This is the front half of a hollow arm that springs 18.5 mm out of a door toy: a stem with a curved, lit shield. Datum: toy centre on its back, X right, Y up, Z out, arm in. The stem's axis rises 16° from X, shifted 1.6 mm upward; s runs along it, t across.

- Back half: meets at Z 10; 2 mm screw at s 54, t 3.8, seat Z 11.4.
- Channel: 23.5 mm wide, ending at s 72; cover at Z 23.1, its rail at Z 22.3 over t −4.6 to −3.4.
- Spring: 6.4 mm across, axis t −3.6, Z 13.35, ending at s 74.5. A fixed blade on that axis, 1.8 mm wide, at s 53 to 58 and up to Z 19.5, holds its inner end; the stem slides past it.
- Two 0.9 mm leads: s 58.5, t 7.4, on a saddle at Z 14.65; grip them.
- Shield: outside radius 76, within 108, above Y 0, beyond X 60.5.
- Light panel: rests at Z 25.3, between radii 78.5 and 91 (91.8 at the tip), Y 3 and X 64.8.

Children push the rim with 10 N. 200,000 a year.

A visible, knocked-about shell with many inner seats suits moulded ABS. All features open along Z, so the tool needs no slides.

The stem is 23 mm wide, 0.25 mm a side inside its channel, with its top at Z 22 and 1.5 mm walls. With the arm out, 10 N sideways at the rim acts 44 mm beyond the channel. The two side walls alone carry that at about 1.2 MPa. A 0.8 mm blend joins stem and shield.

The shield reaches radius 97.5. Its panel drops into a rebate with 0.15 mm all round and rests on a ledge 1.2 mm wide.

Five grip ribs, 0.5 mm high, cross the stem's top but stop short of the cover's rail. Inside, two ribs end 0.1 mm above the spring and keep it in its trough. They stand 2.6 mm apart, which leaves the blade 0.4 mm a side. A boss with a 1.6 mm pilot meets the screw's seat. A small jaw ends 0.7 mm above the saddle, so closing the arm squeezes the 0.9 mm leads and takes the pull off their solder.

The model, in CadQuery:

```python
"""Right arm front."""

import math
import cadquery as cq

THIN = 1.5  # walls
RIB = 1.2
DRAFT = 0.6  # ribs, bosses and bores
SEAM = 0.15  # between pieces that lie side by side
LEAD_IN = 0.3  # at the mouth of a hole
ARM_ANGLE, ARM_TRAVEL = 16, 18.5
STEM_OFF, STEM_W, STEM_END = 1.6, 23, 36.5  # the stem's middle lies beside the radius
ARM_SPLIT_Z = 10
STEM_Z1 = 22
SHIELD_R, SHIELD_END, SHIELD_KNEE = 76.2, 0.7, 62.5  # inner arc, flat end, flat at the tip
SHIELD_ROWS = [(10, 97.5, 96.4, 94.3, 5), (18.5, 96.8, 95.8, 94, 4.4), (23.5, 95.2, 94.5, 93.7, 3.2), (26.5, 93, 93, 93.3, 2)]  # Z; outer radius at the end, middle and tip; corner
PANEL_R, PANEL_INSET, PANEL_Z = (90.7, 90.9, 91.8), 2.3, 27.3
LEDGE_W, LEDGE_Z0, LEDGE_Z1 = 1.2, 24, 25.3  # the panel lies on it
STEM_BLEND = 0.8  # into the shield
GRIP_W, GRIP_H, GRIP_PITCH, GRIP_FIRST, GRIP_SKEW = 2.3, 0.5, 4.1, 71.2, 9  # ribs on the stem
SMALL_PILOT = 1.6
SMALL_BOSS = 4.6
STEM_SCREW = (54, 3.8)
STEM_BOSS_Z = 11.4
SPRING_D = 6.4
SPRING_FITTED = 35
SPRING_X, SPRING_Y, SPRING_Z = 58, -3.6, 13.35
SEAT_X = SPRING_X + SPRING_FITTED - ARM_TRAVEL
WIRE_Y, WIRE_Z, WIRE_GRIP_X, WIRE_GRIP_H = 7.4, 15, 58.5, 0.7


def on_stem(body):
    """x runs along the upper right stem"""
    return body.translate((0, STEM_OFF, 0)).rotate((0, 0, 0), (0, 0, 1), ARM_ANGLE)


def polar(r, angle):
    return r * math.cos(math.radians(angle)), r * math.sin(math.radians(angle))


def slope(angle):
    return math.tan(math.radians(angle))


def rounded(wire, *corners):
    """The flat wire with each (x, y, r) corner rounded."""
    face = cq.Face.makeFromWires(wire)
    for x, y, r in corners:
        corner = min(face.Vertices(), key=lambda v: math.hypot(v.X - x, v.Y - y))
        face = face.fillet2D(r, [corner])
    return face.outerWire()


def prism(wire, z0, z1):
    return cq.Workplane("XY").add(wire.translate(cq.Vector(0, 0, z0))).toPending().extrude(z1 - z0)


def block(x0, x1, y0, y1, z0, z1):
    """A rib that hangs from z0 down to z1 and narrows that way."""
    plane = cq.Plane(origin=((x0 + x1) / 2, (y0 + y1) / 2, z0), xDir=(1, 0, 0), normal=(0, 0, -1))
    return cq.Workplane(plane).rect(abs(x1 - x0), abs(y1 - y0)).extrude(z0 - z1, taper=DRAFT)


def post(at, d, z0, z1):
    """A round boss, d across at z0 and narrowing down to z1."""
    height = z0 - z1
    cone = cq.Solid.makeCone(d / 2, d / 2 - height * slope(DRAFT), height, cq.Vector(*at, z0), cq.Vector(0, 0, -1))
    return cq.Workplane(obj=cone)


def pilot(at, z0, z1, d=SMALL_PILOT):
    """For a thread-forming screw. Its mouth at z0 has a lead-in of 45 degrees."""
    r = d / 2
    return (
        cq.Workplane("XZ")
        .polyline([
            (0, z0 - 0.05),
            (r + LEAD_IN, z0 - 0.05),
            (r + LEAD_IN, z0),
            (r, z0 + LEAD_IN),
            (r - (z1 - z0 - LEAD_IN) * slope(0.5), z1),
            (0, z1),
        ])
        .close()
        .revolve(360, (0, 0, 0), (0, 1, 0))
        .translate((*at, 0))
    )


def shield_outline(outer, inset, corner, tip):
    """outer: its outer radius at the flat end, in the middle and at the tip."""
    inner, end, knee = SHIELD_R + inset, SHIELD_END + inset, SHIELD_KNEE + inset
    x, y = (lambda r: math.sqrt(r**2 - end**2)), (lambda r: math.sqrt(r**2 - knee**2))
    wire = (
        cq.Workplane("XY")
        .moveTo(x(inner), end)
        .lineTo(x(outer[0]), end)
        .threePointArc(polar(outer[1], 24), (knee, y(outer[2])))
        .lineTo(knee, y(inner))
        .threePointArc(polar(inner, 17), (x(inner), end))
        .close()
        .val()
    )
    return rounded(wire, (x(outer[0]), end, corner), (knee, y(outer[2]), tip))


def shield_body(inset=0):
    rows = []
    for k, (z, *outer, corner) in enumerate(SHIELD_ROWS):
        lean = (z - ARM_SPLIT_Z) * slope(0.8)
        wire = shield_outline([r - inset * (1, 1, 0.9, 0.5)[k] for r in outer], inset + lean, corner - 0.6 * inset, 2.4 - inset)
        rows.append(wire.translate(cq.Vector(0, 0, z - inset * (0.2, 0.3, 0.7, 1)[k])))
    return cq.Workplane(obj=cq.Solid.makeLoft(rows))


def stem_section(inset=0, z0=ARM_SPLIT_Z):
    """Across the stem: a raised band on the outer side, a round shoulder on the inner."""
    half, top = STEM_W / 2 - inset, STEM_Z1 - inset
    y = lambda z: half - (z - ARM_SPLIT_Z) * slope(1.5)
    wire = (
        cq.Workplane("XY")
        .polyline([
            (y(z0), z0),
            (y(top), top),
            (-4.6 + 0.4 * inset, top),
            (-5.3 + 0.4 * inset, top - 0.8),
            (-y(top - 1.4), top - 1.4),
            (-y(z0), z0),
        ])
        .close()
        .val()
    )
    return rounded(wire, (y(top), top, 3.2 - inset), (-y(top - 1.4), top - 1.4, 5 - inset))


def stem_body(inset=0, z0=ARM_SPLIT_Z, start=STEM_END - 2):
    section = stem_section(inset, z0).moved(cq.Location(cq.Plane.named("YZ", (start, 0, 0))))
    return on_stem(cq.Workplane("YZ").add(section).toPending().extrude(SHIELD_R + 3.4 - start))


def beyond_stem():
    """What lies inside the stem's drafted inner end."""
    return on_stem(
        cq.Workplane("XZ")
        .polyline([(20, 0), (STEM_END - 0.2, 0), (STEM_END + 0.4, 30), (20, 30)])
        .close()
        .extrude(15, both=True)
    )


def arm_room(inset):
    room = shield_body(inset).union(stem_body(inset, ARM_SPLIT_Z - 0.2 * inset - 0.2, STEM_END - 3))
    z0 = LEDGE_Z0 + (THIN - inset) / 2
    return room.cut(cq.Workplane("XY", origin=(0, -10, z0)).box(110, 90, 30 - z0, centered=False))


def at_stem_root(edge):
    """Where the stem meets the shield's inner wall, above the split."""
    c = edge.Center()
    return SHIELD_R - 1 < math.hypot(c.x, c.y) < SHIELD_R + 1.5 and 5 < c.y < 40 and ARM_SPLIT_Z + 0.5 < c.z < STEM_Z1 + 0.5


arm = shield_body().faces(">Z").edges().fillet(0.7)
arm = arm.union(stem_body()).edges().filter(at_stem_root).fillet(STEM_BLEND)

# Five ribs across the stem's band
grips = on_stem(
    cq.Workplane("XY", origin=(0, 0, 17))
    .pushPoints([(GRIP_FIRST - k * GRIP_PITCH, 3.9) for k in range(5)])
    .slot2D(13.2, GRIP_W, 90 - GRIP_SKEW)
    .extrude(7)
)
arm = arm.union(grips.intersect(stem_body(-GRIP_H)))

# The opening inside the ledge, and the rebate for the panel
opening = shield_outline([r - LEDGE_W for r in PANEL_R], PANEL_INSET + LEDGE_W, 0.5, 2.2)
rebate = shield_outline([r + SEAM for r in PANEL_R], PANEL_INSET - SEAM, 0.8 + SEAM, 3.3 + SEAM)
arm = (
    arm.cut(arm_room(THIN))
    .cut(beyond_stem())
    .cut(prism(opening, LEDGE_Z0 - 1, PANEL_Z))
    .cut(prism(rebate, LEDGE_Z1, PANEL_Z))
)

# Screw boss, two ribs that close the spring's cage, and the jaw that presses the leads into their saddle
arm = arm.union(on_stem(post(STEM_SCREW, SMALL_BOSS + 0.1, STEM_Z1 - 1, STEM_BOSS_Z)))
arm = arm.cut(on_stem(pilot(STEM_SCREW, STEM_BOSS_Z, STEM_Z1 - THIN)))
for side, z in ((1, STEM_Z1 - 1), (-1, STEM_Z1 - 1.7)):
    arm = arm.union(on_stem(block(STEM_END + 1, SEAT_X, SPRING_Y + side * 1.3, SPRING_Y + side * (1.3 + RIB), z, SPRING_Z + SPRING_D / 2 + 0.1)))
arm = arm.union(on_stem(block(WIRE_GRIP_X - 0.7, WIRE_GRIP_X + 0.7, WIRE_Y - 1, WIRE_Y + 1, STEM_Z1 - 1, WIRE_Z + WIRE_GRIP_H / 2)))

result = arm
```
